- Joins the two rods of a spray arm at their outer end and carries the spray head there.
- Datum: midway between the rods' axes, at their ends.
- Rods: aluminium tube, 10 mm outside, 28 mm apart, parallel. Fittings with 10 mm collars plug into their ends, which must stay open.
- Spray head: a flat face against the plane of the rods' ends, with two M3 threads, 8 mm deep, 6 mm each side of the datum and 12 mm below it. Its top is 6 mm below the datum.
- The head weighs about 0.12 kg, its middle 16 mm out from that plane; landings reach 4 g.
- Constant vibration, rain and farm chemicals.
- 300 a year. The head must come off with hand tools.

The load is small: 0.12 kg at 4 g is 5 N, 16 mm out. What matters is a joint that neither turns nor shakes loose. Two rods stop any turning, and each is bonded in a bore of 10.1 mm through the full 10 mm of thickness, about 300 mm² of glue per rod.

The bracket is milled from 6061 plate and anodised against the chemicals. The bores go right through, so the rods end flush with the outer face and their fittings stay free.

Two 3.4 mm holes let M3 screws come from the inner side; 16 mm screws reach 6 mm into the spray head, which then comes off without touching the glue.

The outline follows the holes: 46 mm wide at the rods, with 3.9 mm of metal beside them, and narrowing to 22 mm under the screws.

The model, in CadQuery:

```python
"""Tip bracket. Origin at the datum; y is up, and z runs inward along the rods from the outer face."""

import cadquery as cq

SIDES = (-1, 1)
CLEAR = {3: 3.4, 4: 4.5, 5: 5.5, 6: 6.6}  # clearance holes
LEAD_IN = 0.4
RODS_X = (252, 280)
ROD_D = 10
TIP_T = 10


def mirrored(half):
    """The corners of an outline that is symmetric about x = 0."""
    return half + [(-x, y) for x, y in half[::-1]]


ROD_PITCH = RODS_X[1] - RODS_X[0]
BELL_SCREW = (6, 12)


def make_tip_bracket():
    corners = mirrored([(11, -BELL_SCREW[1] - 5), (ROD_PITCH / 2 + 9, -5), (ROD_PITCH / 2 + 9, 8.5)])
    bore = ROD_D + 0.1
    return (
        cq.Workplane("XY")
        .polyline(corners)
        .close()
        .extrude(TIP_T)
        .edges("|Z")
        .filter(lambda e: -6 < e.Center().y < -4)
        .fillet(6)
        .edges("|Z and <Y")
        .fillet(4)
        .edges("|Z and >Y")
        .fillet(7)
        .faces(">Z")
        .workplane(origin=(0, 0, TIP_T))
        .pushPoints([(s * ROD_PITCH / 2, 0) for s in SIDES])
        .cskHole(bore, bore + 2 * LEAD_IN, 90)
        .faces(">Z")
        .workplane(origin=(0, 0, TIP_T))
        .pushPoints([(s * BELL_SCREW[0], -BELL_SCREW[1]) for s in SIDES])
        .hole(CLEAR[3])
    )


result = make_tip_bracket()
```
